Under a robot's circuit board, clipped solder leads point down at a lithium polymer pack that slides in and out below them, and something must keep the two apart. The datum is the middle of the board's underside, with y towards the rear. The leads stand 1 mm proud, and those above the pack lie in rows from y −20.6 to 19.7 mm. There are none between y −18.5 and −12.2, nor between 9.5 and 19.2, for 12 mm on each side of the middle. The pack is 20.6 mm wide and its top is 5.6 mm below the board. It needs at least 3.5 mm over it, to be lifted off its pad and to swell. One goes in each of 200 robots a year.

What matters here is insulation in very little height. A flat sheet of 0.5 mm polyester is stiff enough to stay off the leads and hard for a clipped end to pierce.

It is fixed by two strips of foam tape, 4 mm wide and 1.1 mm thick, stuck in the two bands without leads. The tape holds the sheet 0.1 mm below the lead ends. Together they take 1.6 of the 5.6 mm, which leaves 4 mm over the pack.

The sheet is 26 mm wide, so it overlaps the pack by 2.7 mm on each side. Its length of 45 mm, set 0.5 mm forward of the middle, covers the rows with about 2 mm to spare at both ends.

It is laser-cut without holes. The corners are rounded to 2 mm.

The model, in CadQuery:

```python
"""Lead cover. The origin is the middle of the sheet's underside, which lies at y -0.5 and 1.6 below the board's underside."""

import cadquery as cq

COVER_W = 26
COVER_L = 45
COVER_T = 0.5
COVER_R = 2

result = (
    cq.Workplane("XY")
    .rect(COVER_W, COVER_L)
    .extrude(COVER_T)
    .edges("|Z")
    .fillet(COVER_R)
)
```
